- Purpose: gives a robot vacuum's drive wheel its grip on tile, laminate and lacquered wood.
- Datum: wheel centre, on the axle, which runs 19 mm above the floor.
- Hub: a polypropylene rim 15 mm wide, 31 mm across in the middle and 30.4 at its edges.
- Load: about 2.1 N on each wheel, at 125 rpm.
- Motion: the wheel also swivels about a vertical axis 23 mm to its side, and slips on purpose when the robot is blocked.
- Room: the wheel well's roof is 20.5 mm above the axle; its wall is 37 mm from the swivel axis.
- Friction wanted: about 0.8 on a clean floor. No marks on light floors.
- 100,000 a year.

Grip and repeated slipping call for a soft, tough tread that can't creep off its rim. I mould TPE over the polypropylene hub in a second injection step, which saves fitting and glue. The rim's slight crown keys the tyre sideways.

The tread is 38 mm across in the middle and 36 at its edges. The crown keeps the contact near the wheel's middle, so less rubber scrubs when the wheel swivels. The tyre is 3.5 mm thick in the middle and 2.8 at the edges.

Sixty grooves, 0.7 mm wide and 0.6 deep, run across the tread and give dust somewhere to go. Their floors slope down toward the edges, so both mould halves draw along the axle. The halves part in the middle of the tread, in a groove 0.2 mm deep that keeps flash off the floor. This groove undercuts each half by 0.2 mm, but its flanks slope at 45 degrees and the soft tread gives that much as the mould opens.

The part in CadQuery (millimetres):

```python
"""Tyre. The wheel's centre is the origin, and the axle lies along z."""

import cadquery as cq

WHEEL_D = 38
WHEEL_W = 15
TREAD_RIBS = 60
TREAD_SEAM = 0.4
RIM_D = 31


def rim_profile():
    """The hub's rim, crowned a little to key the tyre."""
    half = WHEEL_W / 2
    return (RIM_D / 2 - 0.3, -half), (RIM_D / 2, 0), (RIM_D / 2 - 0.3, half)


def make_tyre():
    half, r = WHEEL_W / 2, WHEEL_D / 2
    tyre = (
        cq.Workplane("XZ")
        .polyline([(r - 1, -half), *rim_profile(), (r - 1, half)])
        .threePointArc((r, 0), (r - 1, -half))
        .close()
        .revolve(360, (0, 0, 0), (0, 1, 0))
    )
    groove = (
        cq.Workplane("XZ")
        .polyline([(r - 1.6, -half - 0.2), (r + 1, -half - 0.2), (r + 1, half + 0.2), (r - 1.6, half + 0.2)])
        .threePointArc((r - 0.6, 0), (r - 1.6, -half - 0.2))
        .close()
        .extrude(0.35, both=True)
    )
    grooves = (
        cq.Workplane("XY")
        .polarArray(0, 180 / TREAD_RIBS, 360, TREAD_RIBS)
        .eachpoint(lambda loc: groove.val().moved(loc))
    )
    seam = (
        cq.Workplane("XZ")
        .polyline([(r - TREAD_SEAM / 2, 0), (r + TREAD_SEAM / 2, -TREAD_SEAM), (r + TREAD_SEAM / 2, TREAD_SEAM)])
        .close()
        .revolve(360, (0, 0, 0), (0, 1, 0))
    )
    return tyre.cut(grooves).cut(seam)


result = make_tyre()
```
